Background: a rover's rear wheels run on free-turning rollers, set at an angle round the rim. This is the soft outer part of a roller.

Requirements:
- It is fixed for good on a hard plastic core, 40.4 mm long. The core is 10.2 mm thick in the middle and tapers to 9 mm at 19.5 mm either side; beyond that it is plain.
- The core's ends run against metal tabs 41.2 mm apart. The tread must not rub on them.
- 15 rollers make a wheel of 76 mm radius. Their axes lie 66.7 mm from the wheel's axis, at 45 degrees to it. The wheel should roll without bumps.
- Each carries 27 N once a turn and 162 N in a knock.
- Grip on smooth floors and dry paving; no loosening from the core.
- 3,000 a year.

3,000 a year justify a mould, and moulding the tread straight over the core saves gluing. TPU gives grip and wears well. The core's thicker belly keys the tread against sliding off endways.

The outline follows from the wheel: seen along the axle, it must be an arc of the 76 mm circle. That gives a barrel 18.6 mm thick in the middle and 15.8 mm at the ends. At 39 mm long, with its end edges rounded, it covers about 23 of the 24 degrees that each roller has, so the next one takes over almost without a gap.

The tread stops 0.7 mm short of the core at each end, and only the core touches the tabs. The wall is 4.2 mm in the middle and 3.4 mm at the ends, nearly even, which helps cooling. A 0.5 mm radius rounds the end edges. The mould parts round the middle, where the barrel is thickest, so both halves draw freely.

The part in OpenSCAD (millimetres):

```openscad
// Roller tread. A barrel whose outline, seen along the axle, is an arc of the wheel's circle.

$fn = 96;

CHAMFER = 0.5;
WHEEL_R = 76;
ROLLER_D = 18.6;
ROLLER_L = 39;
ROLLER_ANGLE = 45;
CORE_D = 10.2;
CORE_END_D = 9;
ROLLER_R = WHEEL_R - ROLLER_D / 2;
CORE_HALF = [[CORE_END_D / 2, ROLLER_L / 2], [CORE_D / 2, 0]];

ARC_STEPS = 24;
FILLET_STEPS = 12;

// An outline from one end to the middle, mirrored about z = 0.
function both_ends(half) = concat(
    half,
    [for (i = [len(half) - 1 : -1 : 0]) if (half[i][1] != 0) [half[i][0], -half[i][1]]]
);

function arc_point(centre, r, angle) = centre + r * [cos(angle), sin(angle)];

end_r = WHEEL_R - norm([ROLLER_R, ROLLER_L / 2 * sin(ROLLER_ANGLE)]);

// The barrel's arc, through both end corners and the widest point
bulge = ROLLER_D / 2 - end_r;
barrel_r = (pow(ROLLER_L / 2, 2) + pow(bulge, 2)) / (2 * bulge);
barrel_centre = [ROLLER_D / 2 - barrel_r, 0];

// The end fillet touches the barrel's arc at this angle
fillet_z = ROLLER_L / 2 - CHAMFER;
fillet_angle = asin(fillet_z / (barrel_r - CHAMFER));
fillet_centre = arc_point(barrel_centre, barrel_r - CHAMFER, -fillet_angle);

// From the bottom up
barrel_half = concat(
    [for (i = [0 : FILLET_STEPS - 1])
        arc_point(fillet_centre, CHAMFER, -90 + (90 - fillet_angle) * i / FILLET_STEPS)],
    [for (i = [ARC_STEPS : -1 : 0])
        arc_point(barrel_centre, barrel_r, -fillet_angle * i / ARC_STEPS)]
);

module tread() {
    rotate_extrude()
        polygon(concat(both_ends(barrel_half), both_ends(CORE_HALF)));
}

tread();
```
